On the flat deck of a field robot stands a signal lamp on a 25 mm tube, its top 505 mm above the deck, and this part joins the tube to the deck. The lamp's cable comes down inside the tube and goes on through the deck in a 13 mm grommet, under open sky, so no rain may follow it. Allow for a branch or a hand that pushes the top with 100 N from any side; the deck is backed by a stiffening plate that can take screws of up to M5, and ten are built a year.

A push of 100 N at 505 mm is 50 N m at the deck, so the foot needs spread and a deep socket. It is turned from a slug of 6061: ten round pieces a year don't justify a casting.

The flange is 70 across and 6 thick, with three 5.5 mm holes on a 54 circle. If the foot tips about its edge, the farthest screw takes about 660 N, which an M5 bears easily. Three screws also let the flange sit down evenly on its bed of sealant.

The socket is 25.2 wide and 30 deep in a 40 mm hub, so the tube stands straight. It ends on the flange's floor, where a 13 mm hole takes the grommet. One M5 thread through the hub's wall, 24 above the deck, clamps the tube, and the lamp can be turned before it is tightened.

The socket alone wouldn't keep the rain out: water that runs down the tube would enter the gap of up to 0.2 mm round it, creep under the tube's end and follow the cable through the grommet. So once the tube is clamped, a 3 mm bead of the flange's sealant goes all round it on the hub's top, and a dab over the clamp screw. Whoever turns or draws the tube later cuts away both bead and dab, and lays new ones.

The part in CadQuery (millimetres):

```python
"""Tower foot. Bedded on the deck in sealant. Once the tube is clamped, a 3 mm bead of
sealant goes round it on the hub's top, and a dab over the clamp screw."""

import cadquery as cq

CLEAR = {3: 3.4, 4: 4.5, 5: 5.5, 6: 6.6, 8: 9, 10: 11, 12: 13}
LEAD_IN = 0.5
POLE_D = 25
FOOT_D = 70
FOOT_PCD = 54
FOOT_H = 36
FOOT_FLANGE = 6
GROMMET = (6, 13, 14.6)

r, way, top = POLE_D / 2 + 0.1, GROMMET[1] / 2, FOOT_FLANGE

part = (
    cq.Workplane("XZ")
    .polyline([
        (way, 0),
        (FOOT_D / 2, 0),
        (FOOT_D / 2, top - 0.5),
        (FOOT_D / 2 - 0.5, top),
        (20, top),
        (20, FOOT_H - 1),
        (19, FOOT_H),
        (r + LEAD_IN, FOOT_H),
        (r, FOOT_H - LEAD_IN),
        (r, top),
        (way, top),
    ])
    .close()
    .revolve(360, (0, 0, 0), (0, 1, 0))
)

foot_holes = cq.Workplane("XY").polarArray(FOOT_PCD / 2, 90, 360, 3).circle(CLEAR[5] / 2).extrude(top)
clamp_hole = cq.Workplane("YZ", origin=(20, 0, 24)).circle(5 / 2).extrude(-9)

result = part.cut(foot_holes).cut(clamp_hole)
```
